- Right half of a hand-held pipette controller's housing. All the contents are laid into it before the left half closes.
- Datum: x rearward, y up, seam at z = 0, interior toward -z. Room: 160 x 155 mm, 17.5 deep.
- Left half: rebate 0.8 wide, 1.3 deep inside its rim; bosses with 2.6 pilots end at z = -10.2, at (9.3, 114), (83.5, 108.7), (104.5, 13).
- Circuit board: underside at z = -10.2. 2 mm pins pass it at (68.6, 98.5), (72.6, 48.3), (89, 63.7), (82.8, 80), (78.6, 97.7).
- Across the seam: triggers 14 high, 13 wide, sliding along x at y = 70.5 and 87; hexagonal neck, 13 across flats, upright at x = -1; two keys at (107, 119); 8 mm socket at (121, 2).
- Inside: display tray 33 mm long at (83.6, 125.3); 16.5 mm cell, 62 long, rearward from (14, 114), axis at z = 1; pump pad 13 x 2 at (92, 26).
- Stray liquid must show. Wiped with ethanol.
- 10,000 a year.

Liquid inside must show, so I mould this half in clear polycarbonate and polish it. The wall is 2 mm with 1 degree of draft. Ribs are 1.4 mm thick, thinner than the wall, to limit sink marks on a clear face.

Everything that leaves the housing crosses the seam. I cut half of each opening here, and the mould needs no slides for them.

A lip 1.2 mm high enters the left half's rebate and lines up the rims. Posts rise to z = -10.2 and carry the board; those under the pins are cored 2.2 mm to take them. At the three bosses, screw heads sit in pockets at z = -12. A 2.9 x 13 mm screw then has 11.2 mm left for the left half's boss.

A ring on the wall holds the pump's pad. Ribs locate the display and the key board, and one cradles the cell's front end, to steady them while one person closes the housing.

The part in CadQuery (millimetres):

```python
"""Right shell."""

import math
import cadquery as cq

HALF, WALL, DRAFT, RIB_DRAFT, PLAY = 15.5, 2, 1, 0.6, 0.2
RIB, LIP, LIP_H, ROOT = 1.4, 0.8, 1.2, 13.7  # the seam's lip
LEAN = 20
OUTLINE = [  # corner x, y, its radius (hollow if negative), crown of the side that follows
    (-14, 103, 2.5, 2), (14, 103, 100, 2), (43.2, 104, -8, 10), (79.4, 4.5, 2.5, 3), (127.8, 3.5, 2.5, 16),
    (94.5, 95, -14, 5), (116.8, 107.7, 3, 1.5), (107, 134.5, 3, 7.5), (50, 133.8, 330, 9.5), (-14, 117, 2.5, 14)]
CROWN = [(0, 0), (0.2, 0.01), (0.4, 0.045), (0.6, 0.125), (0.76, 0.245), (0.88, 0.41), (0.95, 0.6), (0.985, 0.8), (1, 1)]
SCREWS = [(9.3, 114), (83.5, 108.7), (104.5, 13)]
BOSS_D = 6.8
HEAD_SEAT = 12
GRIP = cq.Location((101, 32, 0), (0, 0, LEAN))  # on the motor's face, y up the grip
BOARD_T, BOARD_TOP = 1.6, -8.6
BOARD_POSTS = [(68.6, 98.5), (72.6, 48.3)]
POST_D = 4
PIN_D = 2
VALVE = cq.Location((76, 70.5, 0))
PITCH = 16.5
STEMS = [(-PITCH * math.tan(math.radians(LEAN)), PITCH), (0, 0)]  # fill, dispense
PILLARS = [(13, -6.8), (6.8, 9.5), (2.6, 27.2)]
SPRING_L = 15
TRIGGER_H = 14
TRIGGER_W = 13
TRIGGER_R = 4
FLANGE_T = 1.5
PAD_AT = (-10.5, -2.5)
PAD_D = 13
NOSE = cq.Location((-1, 59.5, 0), (-90, 0, 0))
CONE_L = 42.5
NECK_AF = 13
CELL = cq.Location((14, 114, 0), (0, 0, 1))
CELL_D = 16.5
CELL_L = 62
CELL_LIFT = 1
CELL_PLAY = 0.3
DISPLAY = cq.Location((83.6, 125.3, 0), (0, 0, 3))
TRAY, GLASS, TRAY_FLOOR = (33, 21, 3.5), (30, 18, 2.8), 1.5
KEYS = GRIP * cq.Location((35.4, 80, 0))  # on the key board's face
KEYPAD = (22.6, 23, 3)
KEY = (8, 19, 8)
KEY_PITCH = 11
KEY_R = 2.5
JACK = GRIP * cq.Location((8.2, -35, 0), (-90, 0, 0))
JACK_D = 8
JACK_FLATS = 7
JACK_FLANGE = (10, 2)
SNOUT_D = 13.4


def spots(points, frame=cq.Location()):
    """Places at (x, y) points of a frame."""
    return [frame * cq.Location((x, y, 0)) for x, y in points]


def placed(body, *places):
    """Copies of a body, one at each place."""
    return cq.Workplane(obj=cq.Compound.makeCompound([body.val().moved(place) for place in places]))


def turned(*profile):
    """A body of revolution about z through (radius, z) corners."""
    return cq.Workplane("XZ").polyline(profile).close().revolve(360, (0, 0, 0), (0, 1, 0))


def flatted(d, flats, length, more=0.0):
    """A round bar with two flats."""
    bar = cq.Workplane().circle(d / 2 + more).extrude(length)
    return bar.intersect(cq.Workplane().rect(flats + 2 * more, 2 * d).extrude(length))


def outline(inset, share=0.0, wall=0.0):
    """The housing's side outline, drawn in by inset and by a share of each side's crown."""
    corners, moved = [cq.Vector(x, y, 0) for x, y, _, _ in OUTLINE], []
    sides = [(cq.Vector(0, 0, 1).cross(b - a).normalized(), wall + inset + (row[3] - wall / 2) * share)
             for a, b, row in zip(corners, corners[1:] + corners[:1], OUTLINE)]
    for corner, (m, a), (n, b) in zip(corners, sides[-1:] + sides, sides):
        moved.append(corner + cq.Vector(a * n.y - b * m.y, b * m.x - a * n.x, 0) * (1 / m.cross(n).z))
    arcs = []
    for before, corner, after, row in zip(moved[-1:] + moved, moved, moved[1:] + moved[:1], OUTLINE):
        r = abs(row[2] - wall)
        back, on = (before - corner).normalized(), (after - corner).normalized()
        half = back.getAngle(on) / 2
        reach = r / math.tan(half)
        middle = corner + (back + on).normalized() * (r / math.sin(half) - r)
        arcs.append((corner + back * reach, middle, corner + on * reach))
    edges = []
    for arc, following in zip(arcs, arcs[1:] + arcs[:1]):
        edges += [cq.Edge.makeThreePointArc(*arc), cq.Edge.makeLine(arc[2], following[0])]
    return cq.Wire.assembleEdges(edges)


def half_body(wall=0.0):
    """The housing's form below the seam, less a wall."""
    slope = math.tan(math.radians(DRAFT)) * HALF
    sections = [outline(slope * deep, share, wall).moved(cq.Location((0, 0, (wall - HALF) * deep)))
                for deep, share in CROWN]
    return cq.Workplane(obj=cq.Solid.makeLoft(sections))


def ribs(*rows):
    """Ribs that rise from a shell's side: frame, from, to, height of the edge over the seam."""
    made = cq.Workplane()
    for frame, a, b, top in rows:
        angle = math.degrees(math.atan2(b[1] - a[1], b[0] - a[0]))
        middle = cq.Location(((a[0] + b[0]) / 2, (a[1] + b[1]) / 2, -ROOT), (0, 0, angle))
        made = made.union(
            cq.Workplane(cq.Plane(frame * middle))
            .rect(math.dist(a, b), RIB)
            .extrude(ROOT + top, taper=RIB_DRAFT)
        )
    return made.intersect(half_body(WALL / 2))


def post(d, top, bore=0.0):
    """A drafted post from a shell's side, cored down to the wall."""
    lean, floor = math.tan(math.radians(RIB_DRAFT)) * (ROOT + top), WALL - HALF
    core = [(bore / 2, top), (bore / 2 - lean, floor), (0, floor)] if bore else [(0, top)]
    return turned((0, -ROOT), (d / 2, -ROOT), (d / 2 - lean, top), *core)


def snout():
    body = turned((0, -3.6), (SNOUT_D / 2 - 0.6, -3.2), (SNOUT_D / 2, -2.6), (SNOUT_D / 2, 6), (0, 6))
    return placed(body, JACK)


def openings():
    """What passes the seam: triggers, keys, the nose mount's neck and the jack."""
    trigger = (
        cq.Workplane("YZ", origin=(-SPRING_L + 2, 0, 0))
        .rect(TRIGGER_H + 2 * PLAY, TRIGGER_W + 2 * PLAY)
        .extrude(-12)
        .edges("|X")
        .fillet(TRIGGER_R + PLAY)
    )

    wide, high = (KEY[0] + 1) / 2, KEY[1] / 2 + 0.4
    narrow = wide - high * math.tan(math.radians(DRAFT))
    key = (
        cq.Workplane("YZ", origin=(1, 0, 0))
        .polyline([(wide, 0), (narrow, high), (-narrow, high), (-wide, 0), (-narrow, -high), (narrow, -high)])
        .close()
        .extrude(6)
        .edges("|X")
        .edges(">Z or <Z")
        .fillet(KEY_R + 0.4)
    )

    flat = (NECK_AF + PLAY) / 2
    corner = flat / math.cos(math.radians(30))
    nose = (
        cq.Workplane(origin=(0, 0, CONE_L))
        .polyline([(flat + 0.1, 0), (flat, corner / 2), (0, corner), (-flat, corner / 2),
                   (-flat - 0.1, 0), (-flat, -corner / 2), (0, -corner), (flat, -corner / 2)])
        .close()
        .extrude(5)
    )

    neck, rim, deep = (JACK_D + PLAY) / 2, (JACK_FLANGE[0] + PLAY) / 2, -JACK_FLANGE[1] - PLAY
    jack = turned((0, -5), (neck, -5), (neck, deep), (rim, deep), (rim, 0), (0, 0))

    return (
        placed(trigger, *spots(STEMS, VALVE))
        .union(placed(key, *spots([(0, -KEY_PITCH / 2), (0, KEY_PITCH / 2)], KEYS)))
        .union(placed(nose, NOSE))
        .union(placed(jack, JACK))
        .union(placed(flatted(JACK_D, JACK_FLATS, 9, PLAY / 2), JACK))
    )


def bare_shell():
    """What both shells share, below the seam."""
    end, under, over = TRAY[0] / 2 + RIB / 2 + 0.1, -RIB / 2, TRAY_FLOOR + GLASS[2] + PLAY / 2
    behind, edge = -BOARD_T - RIB / 2 + 0.05, KEYPAD[0] / 2
    above = cq.Workplane().box(400, 400, 40, centered=(True, True, False))
    body = half_body().union(snout().cut(above)).cut(half_body(WALL))

    # flat lands for the triggers' flanges and the keypad
    trigger_land = (VALVE * cq.Location((-SPRING_L, 0, -ROOT), (0, 0, LEAN))
                    * cq.Location((0.05 - FLANGE_T, -10, 0)))
    key_land = KEYS * cq.Location((KEYPAD[2] - 0.1, 0, -ROOT))
    lands = (
        cq.Workplane(cq.Plane(trigger_land)).center(-2.5, 19.5).rect(5, 39).extrude(ROOT + 1, taper=RIB_DRAFT)
        .union(cq.Workplane(cq.Plane(key_land)).center(1.5, 0).rect(3, 30).extrude(ROOT + 1, taper=RIB_DRAFT))
        .intersect(half_body(WALL / 2))
    )

    return body.union(lands).union(
        ribs((cq.Location((0.6, 112, 0)), (0, 0), (0, 10), -7),
             (DISPLAY, (-end - 2, under), (end + 1.5, under), -8.7),
             *[(DISPLAY, (x, under), (x, 12), -6) for x in (-end, end)],
             *[(DISPLAY, (x, y), (x, 12), top) for x in (-13, 0, 13) for y, top in ((over, -7), (under, -TRAY[1] / 2 - 0.1))],
             (KEYS, (behind, -17), (behind, 17), -8.5),
             *[(KEYS, (behind - 0.02, way * (edge - 2)), (behind - 0.02, way * 17), -2) for way in (-1, 1)]))


def cell_seat(side):
    """The cradle's hollow, wide enough for the fattest cell; with side 1 its axis lies just over the seam."""
    r = CELL_D / 2 + CELL_PLAY
    return placed(turned((0, 0), (r, 0), (r, CELL_L), (0, CELL_L)),
                  CELL * cq.Location((0, 0, side * (CELL_LIFT - CELL_PLAY)), (0, 90, 0)))


under_board = BOARD_TOP - BOARD_T

lip = cq.Workplane(obj=cq.Solid.extrudeLinear(
    outline(0, wall=WALL - LIP + PLAY / 2), [outline(0, wall=WALL - 0.02)], cq.Vector(0, 0, LIP_H)))
lip = lip.cut(cq.Workplane(cq.Plane(JACK)).box(SNOUT_D, 3 * LIP_H, 12))

screw = turned((0, -HALF - 1), (3.1, -HALF - 1), (3, -HEAD_SEAT), (1.6, -HEAD_SEAT), (1.6, 0), (0, 0))

shell = (
    bare_shell()
    .union(ribs((CELL, (11.2, -15), (11.2, 12), -3)).cut(cell_seat(1)))
    .union(ribs((GRIP, (12.6, 56), (13.2, 61), -1.5)))
    .union(placed(post(BOSS_D + 2, under_board), *spots(SCREWS)))
    .union(placed(post(POST_D + 0.4, under_board, PIN_D + PLAY), *spots(BOARD_POSTS), *spots(PILLARS, VALVE)))
    .union(placed(post(PAD_D + 2.6, WALL - HALF + 0.8, PAD_D + 0.4), *spots([PAD_AT], GRIP)))
    .union(lip)
    .cut(openings())
    .cut(placed(screw, *spots(SCREWS)))
)

result = shell
```
